Each side of the robot's forearm has an open room with a belt drive in it. One cover design must close both.

Zero is the wrist's tilt axis, on the forearm's machined rim; x runs forward. The rim is a long round-ended loop, 11 mm wide. Its outer edge has a radius of 71 mm about centres at x -273 and 16. M4 threads, 10 mm deep, lie at x -263, -128.5 and 6, each 64.5 mm above and below the middle. Four more are at x -328.9 and 71.9, each 32.3 mm above and below.

Pulleys and screw heads rise up to 11.5 mm above the rim, as far as 26 mm from the loop's centre line. A 1 mm rubber gasket lies between.

The forearm gets knocked against fixtures and sprayed with coolant. For 600 robots a year we need 1,200 covers.

At 1,200 a year a sand pattern pays, while a die or a deep-drawing tool would cost much more. The cover is A356, cast with 1.5° of draft, then faced and drilled.

Along the straight sides the screws are 134.5 mm apart, so the rim must press the gasket between them without bowing. I make it 6 mm thick. The ten screw heads sit in spots 1 mm deep, on 5 mm of metal.

Inside the rim the cover rises to 19 mm. Its room is 15 mm deep, and with the gasket that puts the roof 16 mm above the forearm's rim, 4.5 mm clear of the highest screw head. The roof is 4 mm thick and the side walls about 5 mm, which casts soundly and withstands knocks. The raised part has an 8 mm edge radius, so it slides off a fixture. Symmetry lets one pattern serve both sides.

CAD program (build123d, mm):

```python
"""Belt cover. z = 0 is its gasket face, 1 mm outside the forearm's rim, and z points away from the forearm."""

import functools
import math
from typing import NamedTuple
from build123d import *

WAYS = {"+X": (1, 0, 0), "-X": (-1, 0, 0), "+Y": (0, 1, 0), "-Y": (0, -1, 0), "+Z": (0, 0, 1), "-Z": (0, 0, -1)}


def on(x, y, z, way="+Z", turn=0):
    """A face at that point which looks that way, turned about its normal."""
    face = Plane((x, y, z), x_dir=(0, 1, 0) if way[1] == "X" else (1, 0, 0), z_dir=WAYS[way])
    return Plane(face.location * Rot(0, 0, turn))


def polar(radius, angle):
    return radius * math.cos(math.radians(angle)), radius * math.sin(math.radians(angle))


def oblong(x0, x1, y0, y1, radius):
    return [(x0, y0, radius), (x1, y0, radius), (x1, y1, radius), (x0, y1, radius)]


class Seat(NamedTuple):
    """A round face or bore: all inside d is cut away, from its floor up to rise. core: what is open before. mouth: height of the lead-in of an H7 bore."""
    name: str
    floor: Plane
    d: float
    rise: float
    core: float = 0
    mouth: float = 0


class Spigot(NamedTuple):
    """A round pilot of d by height that is left standing on a face. The face is cleared out to across, and up to rise."""
    name: str
    floor: Plane
    d: float
    height: float
    across: float
    rise: float


class Flat(NamedTuple):
    """A milled face, width by height, cleared up to rise."""
    name: str
    floor: Plane
    width: float
    height: float
    rise: float
    corner: float = 10


class Groove(NamedTuple):
    """A groove in a face, for an O-ring of that bore."""
    name: str
    floor: Plane
    bore: float


class Slot(NamedTuple):
    """A round-ended slot along the floor's x, whose flanks fit a pin. Its mouth, at rise, is chamfered."""
    name: str
    floor: Plane
    width: float
    length: float
    rise: float


class Cone(NamedTuple):
    """The long lead-in from a face into a bore of d, over which an O-ring is squeezed."""
    name: str
    floor: Plane
    d: float
    length: float


class Holes(NamedTuple):
    """Holes in a face. kind: drill, tap, ream, or sink for a flat-bottomed counterbore. above: metal that stands over the face."""
    name: str
    face: Plane
    points: list
    kind: str
    d: float
    depth: float
    above: float = 0


DRAFT, STOCK = 1.5, 3  # of sand castings
LEAD_IN, EDGE = 0.8, 0.5  # chamfers of milled bores and of turned edges
CONE_ANGLE = 15  # of an O-ring's lead-in, ISO 3601-2
PITCH = {3: 0.5, 4: 0.7, 5: 0.8, 6: 1, 8: 1.25, 10: 1.5, 12: 1.75, 24: 1.5}
CLEAR = {3: 3.4, 4: 4.5, 5: 5.5, 6: 6.6, 8: 9, 10: 11, 12: 13.5}
DRILL_POINT = 140
CORD = 2.5
GROOVE_FOR = {2.5: 3.15, 1.5: 2}
SQUEEZED = 0.8  # the depth of a groove, in cords
RECESS = SQUEEZED * CORD
FORK_BACK = -273
FORK_TIP = 16
FORK_R = 71
FORK_RIM = 11
COVER_SCREW_R, COVER_T, COVER_H = FORK_R - FORK_RIM / 2 - 1, 6, 19
COVER_HOLES = [*[(x, s * COVER_SCREW_R) for x in (FORK_BACK + 10, (FORK_BACK + FORK_TIP) / 2, FORK_TIP - 10) for s in (-1, 1)],
               *[(end + x, y) for end, angles in ((FORK_BACK, (150, 210)), (FORK_TIP, (-30, 30))) for x, y in (polar(COVER_SCREW_R, angle) for angle in angles)]]


def fork_side(radius):
    return oblong(FORK_BACK - radius, FORK_TIP + radius, -radius, radius, radius)


BELT_COVER_CUTS = [
    Flat("gasket face", on((FORK_BACK + FORK_TIP) / 2, 0, 0, "-Z"), 470, 160, STOCK, 25),
    Holes("head seats", on(0, 0, COVER_T), COVER_HOLES, "sink", 9, 1, 2),
    Holes("screw holes", on(0, 0, COVER_T - 1), COVER_HOLES, "drill", CLEAR[4], COVER_T, 1),
]


def rim_path(corners):
    """The outline through corners (x, y, radius) as steps (start, end, radius): 0 is straight, and a positive radius turns left."""
    arcs = []
    for k, (x, y, radius) in enumerate(corners):
        here = Vector(x, y)
        before, after = (here - Vector(*corners[k - 1][:2])).normalized(), (Vector(*corners[(k + 1) % len(corners)][:2]) - here).normalized()
        turn = math.atan2(before.cross(after).Z, before.dot(after))
        run = radius * math.tan(abs(turn) / 2)
        arcs.append((here - before * run, here + after * run, math.copysign(radius, turn)))
    steps = [step for arc, following in zip(arcs, arcs[1:] + arcs[:1]) for step in (arc, (arc[1], following[0], 0))]
    return [((a.X, a.Y), (b.X, b.Y), radius) for a, b, radius in steps if (b - a).length > 1e-6]


def outline(corners):
    edges = []
    for a, b, radius in rim_path(corners):
        a, b = Vector(*a), Vector(*b)
        if radius:
            bulge = abs(radius) - math.sqrt(max(radius**2 - (b - a).length ** 2 / 4, 0))
            edges.append(Edge.make_three_point_arc(a, (a + b) / 2 + (b - a).normalized().cross(Vector(0, 0, math.copysign(bulge, radius))), b))
        else:
            edges.append(Edge.make_line(a, b))
    face = Face(Wire(edges))
    return face if face.normal_at().Z > 0 else -face


def prism(corners, face, start, end):
    return Solid.extrude(face.offset(start) * outline(corners), face.z_dir * (end - start))


def drafted(corners, face, depth, edge=0):
    """A prism that narrows by the draft as it leaves the face, with its far edge rounded. A negative depth goes behind the face."""
    with BuildPart(mode=Mode.PRIVATE) as block:
        extrude(outline(corners) if depth > 0 else -outline(corners), amount=abs(depth), taper=DRAFT)
        if edge:
            fillet(block.faces().sort_by(Axis.Z)[-1 if depth > 0 else 0].edges(), edge)
    return face * block.part.solid()


def spun(profile, face=Plane.XY):
    """A body of revolution about the face's normal, from corners (radius, height); a third number rounds the corner."""
    return face * Solid.revolve(Plane.XZ * outline([(*corner, 0)[:3] for corner in profile]), 360, Axis.Z)


def tube(bore, d, start, end, face=Plane.XY):
    return spun([(bore / 2, start), (d / 2, start), (d / 2, end), (bore / 2, end)], face)


def tap_drill(d):
    return round(d - PITCH[d] + 1e-3, 1)


def drilled_depth(holes):
    """How deep the drill's full diameter goes."""
    return holes.depth + {"tap": 2 * PITCH.get(holes.d, 0), "ream": 0.5}.get(holes.kind, 0)


def cutters(cut):
    """What a cut takes away."""
    if isinstance(cut, Flat):
        return [prism(oblong(-cut.width / 2, cut.width / 2, -cut.height / 2, cut.height / 2, cut.corner), cut.floor, 0, cut.rise + 0.1)]
    if isinstance(cut, Groove):
        return [tube(cut.bore + CORD - GROOVE_FOR[CORD], cut.bore + CORD + GROOVE_FOR[CORD], 0, RECESS + 0.1, cut.floor)]
    if isinstance(cut, Slot):
        side = oblong(-cut.length / 2, cut.length / 2, -cut.width / 2, cut.width / 2, cut.width / 2)
        return [prism(side, cut.floor, 0, cut.rise - EDGE), cut.floor.offset(cut.rise - EDGE) * Solid.extrude_taper(outline(side), (0, 0, EDGE + 0.1), -45)]
    if isinstance(cut, Cone):
        mouth = cut.d / 2 + cut.length * math.tan(math.radians(CONE_ANGLE))
        return [spun([(0, -cut.length), (cut.d / 2, -cut.length), (mouth, 0), (0, 0)], cut.floor)]
    if isinstance(cut, Spigot):
        r, top = cut.d / 2, cut.rise + 0.1
        return [spun([(0, cut.height), (r - EDGE, cut.height), (r, cut.height - EDGE), (r, 0), (cut.across / 2, 0), (cut.across / 2, top), (0, top)], cut.floor)]
    if isinstance(cut, Seat):
        r, top = cut.d / 2, cut.rise + 0.1
        wall = [(r, cut.mouth - LEAD_IN), (r + LEAD_IN, cut.mouth), (r + LEAD_IN, top)] if cut.mouth else [(r, top)]
        return [spun([(0, 0), (r, 0), *wall, (0, top)], cut.floor)]
    r, top, deep = cut.d / 2, cut.above + 0.1, drilled_depth(cut)
    core = tap_drill(cut.d) / 2 if cut.kind == "tap" else r
    point = 0 if cut.kind == "sink" else core / math.tan(math.radians(DRILL_POINT / 2))
    step = [(r, -cut.depth), (core, -cut.depth)] if core < r else []
    hole = spun([(0, top), (r, top), *step, (core, -deep), (0, -deep - point)])
    return [(cut.face.location * Pos(x, y)) * hole for x, y in cut.points]


def machine(cuts):
    """Takes the cuts out of the part that is being built."""
    if cuts:
        add([solid for cut in cuts for solid in cutters(cut)], mode=Mode.SUBTRACT)


def inside_corners(part):
    """The edges at which two faces meet in a hollow."""
    sides = {}
    for face in part.faces():
        for edge in face.edges():
            sides.setdefault(edge, []).append(face.normal_at(edge @ 0.5))
    return [edge for edge, ways in sides.items() if ways[0].get_angle(ways[-1]) > 25 and part.is_inside(edge @ 0.5 + (ways[0] - ways[-1]).normalized() * 0.3)]


@functools.cache
def belt_cover_body():
    with BuildPart() as cover:
        add(drafted(fork_side(FORK_R), on(0, 0, -STOCK), COVER_T + STOCK, 1.5))
        add(drafted(fork_side(FORK_R - 12), on(0, 0, COVER_T - 1), COVER_H - COVER_T + 1, 8))
        fillet(inside_corners(cover.part), 2)
    return cover.part


def belt_cover_rooms():
    return [drafted(fork_side(FORK_R - 16.5), on(0, 0, -20), COVER_H - 4 + 20, 5)]


with BuildPart() as cover:
    add(belt_cover_body())
    add(belt_cover_rooms(), mode=Mode.SUBTRACT)
    machine(BELT_COVER_CUTS)

result = cover.part
```
